We need the lower half of the bow fairing for an underwater vehicle, one a year. It floods, so it sees 2,000 m of water but no pressure difference.

Stations run aft from the dome's tip, heights from the hull's axis. The skin starts at 64 mm radius at station 42 and ends under a clamping band, on a frame shoulder of 115.9 radius whose fore face is at 266. Two M5 screws come through that frame at 29 each side, 90 below.

The upper half meets it on the axis plane, held by M5 screws at station 118, 48 each side. Between them lies a camera housing: 116 across from 44 to 50, 126 to 72 and 118 to 82, then narrowing to 60 by 108 and ending at 150.

An echosounder, 56 across, hangs at station 200 with its mounting face 55 below the axis, on two M4 screws 19 each side. An 18 mm cable outlet stands up from the middle of that face. Its cable and three others leave aft, 66 below the axis. Leave all the room you can for foam.

With one a year and hollows on every side, I sinter this half in PA12 and paint it. There is no tool to pay for, and the bed for the camera housing comes out with the part.

The fore end stays solid round that bed. The two clamping screws go up through it from below, in deep counterbores that leave 12 mm under their heads.

Behind station 150 a central spine 74.8 wide carries the echosounder in a 56.8 bore. Its M4 screws go through an 8 mm floor, between 47 and 55 below the axis. Each side of the spine is a pocket for foam, stepped at stations 150 and 208 to follow the widening skin and open at the top so that blocks drop in. The skin is about 4 mm at its thinnest over the pockets.

From station 235 the spine is cut away down to 78 below the axis, so the cables can drop and leave at 66. The aft lip is 3 mm thick and lies on the frame's shoulder, and two threaded inserts take the frame's screws.

The part in CadQuery (millimetres):

```python
"""Lower nose."""

import math
import cadquery as cq

HULL_R = 140
NOSE_X, NOSE_R, BODY_FROM = 42, 64, 600  # the bow's curve
FULLNESS = 2.5  # exponent of the curve
SHELL = 4
LAND_T = 3  # wall of the lip under the band
SPINE = 37.4
CORE_L = 58
FRAME_X = 278
BAND_R = 121
BAND_W = 25
BAND_T = 2
END_GAP = 0.5  # beside the frame's rib and band
FRAME_T = 24
RIB_W = 10
NOSE_BOLTS, NOSE_CLAMP_BOLTS = [(-29, -90), (29, -90)], [(118, -48), (118, 48)]
SONAR_X = 200
SONAR_D = 56
SONAR_SEAT = 55
NOSE_ROOM_X, NOSE_ROOM_H = 150, 94
NOSE_POCKETS = (NOSE_ROOM_X, NOSE_ROOM_X + CORE_L)
CABLE_DROP_X, CABLE_DROP_Z = 235, -78  # the nose's cables drop here, and leave aft over this floor
OUTLET_D = 18
SENSOR_BOLTS = [(0, -19), (0, 19)]
FACE = FRAME_T / 2
NOSE_HOUSING_D = 60
SOCKET_D, SOCKET_DEPTH = 6, 16  # heat-set inserts M5
CLAMP_D, CLAMP_BORE_D, CLAMP_SEAT = 5.5, 9.5, 12
SENSOR_BOLT_D = 4.5


def hull_r(x):
    return HULL_R - (HULL_R - NOSE_R) * ((BODY_FROM - x) / (BODY_FROM - NOSE_X)) ** FULLNESS


def inside_at(x):
    return hull_r(x) - SHELL * math.hypot(1, hull_r(x + 0.5) - hull_r(x - 0.5)) - 0.1


def turned(profile):
    """Revolves a profile about the hull's axis."""
    return profile.revolve(360, (0, 0, 0), (1, 0, 0))


# the hull, up to the rib of the first frame
land = FRAME_X - RIB_W / 2 - END_GAP
stations = [NOSE_X + (land - NOSE_X) * k / 8 for k in range(9)]
line = [(x, hull_r(x)) for x in stations]
nose = turned(
    cq.Workplane("XZ")
    .moveTo(NOSE_X, 0)
    .lineTo(*line[0])
    .spline(line[1:], includeCurrent=True)
    .lineTo(land, 0)
    .close()
)
nose = nose.faces("<X").edges().fillet(3)

# what the section leaves free for the frame and its band
seat_r = BAND_R - BAND_T  # radius of the frame's rib, and of the shells' lands
room_r = seat_r - LAND_T + 0.05
band_room = turned(
    cq.Workplane("XZ")
    .moveTo(FRAME_X, room_r / 2)
    .rect(FRAME_T, room_r)
    .moveTo(FRAME_X, seat_r + 10)
    .rect(BAND_W + 2 * END_GAP, 20)
)
nose = nose.cut(band_room)

# the camera housing's bed
bed = turned(
    cq.Workplane("XZ")
    .polyline([
        (0, 0), (NOSE_ROOM_X + 1, 0), (NOSE_ROOM_X + 1, NOSE_HOUSING_D / 2),
        (108.3, NOSE_HOUSING_D / 2), (82.3, 59.5), (72.5, 59.5), (72.5, 63.3),
        (49.8, 63.3), (49.8, 58.5), (0, 58.5),
    ])
    .close()
)
nose = nose.cut(bed)

# a stepped pocket on each side of the spine, open toward the first frame
spine = cq.Workplane("XY").box(4 * FRAME_X, 2 * SPINE, 2 * HULL_R)
for x in NOSE_POCKETS:
    pocket = (
        cq.Workplane("YZ", origin=(x, 0, 0))
        .circle(inside_at(x) + 0.1)
        .extrude(FRAME_X - FACE + 1 - x)
        .cut(spine)
    )
    nose = nose.cut(pocket)

nose = nose.cut(
    cq.Workplane("XY", origin=(NOSE_ROOM_X, 0, 0))
    .box(FRAME_X - NOSE_ROOM_X, 2 * SPINE + 2, NOSE_ROOM_H, centered=(False, True, True))
)

# the sonar's seat and its cable's outlet
nose = nose.cut(
    cq.Workplane("XY", origin=(SONAR_X, 0, -SONAR_SEAT)).circle(SONAR_D / 2 + 0.4).extrude(-HULL_R)
)
nose = nose.cut(
    cq.Workplane("XY", origin=(SONAR_X, 0, 0)).circle(OUTLET_D / 2 + 1.5).extrude(-SONAR_SEAT - 1)
)

# only the lower half stays
nose = nose.cut(
    cq.Workplane("XY").box(4 * FRAME_X, 4 * HULL_R, 2 * HULL_R, centered=(True, True, False))
)

nose = nose.cut(
    cq.Workplane("XY", origin=(CABLE_DROP_X, 0, CABLE_DROP_Z))
    .box(FRAME_X - CABLE_DROP_X, 2 * SPINE + 2, -CABLE_DROP_Z, centered=(False, True, False))
)

# holes for heat-set inserts, with room behind them for the screws' tips
mouth = FRAME_X - FACE
socket = turned(
    cq.Workplane("XY")
    .polyline([
        (mouth, 0),
        (mouth, SOCKET_D / 2),
        (mouth - SOCKET_DEPTH, SOCKET_D / 2),
        (mouth - SOCKET_DEPTH - 0.3 * SOCKET_D, 0),
    ])
    .close()
)
for y, z in NOSE_BOLTS:
    nose = nose.cut(socket.translate((0, y, z)))

# counterbored clearance holes for the clamp screws
clamps = cq.Workplane("XY", origin=(0, 0, -HULL_R)).pushPoints(NOSE_CLAMP_BOLTS)
nose = nose.cut(clamps.circle(CLAMP_BORE_D / 2).extrude(HULL_R - CLAMP_SEAT))
nose = nose.cut(
    cq.Workplane("XY", origin=(0, 0, -HULL_R))
    .pushPoints(NOSE_CLAMP_BOLTS)
    .circle(CLAMP_D / 2)
    .extrude(HULL_R + 1)
)

# the sonar's screws
nose = nose.cut(
    cq.Workplane("XY", origin=(SONAR_X, 0, -NOSE_ROOM_H / 2))
    .pushPoints(SENSOR_BOLTS)
    .circle(SENSOR_BOLT_D / 2)
    .extrude(NOSE_ROOM_H / 2 - SONAR_SEAT)
)

result = nose
```
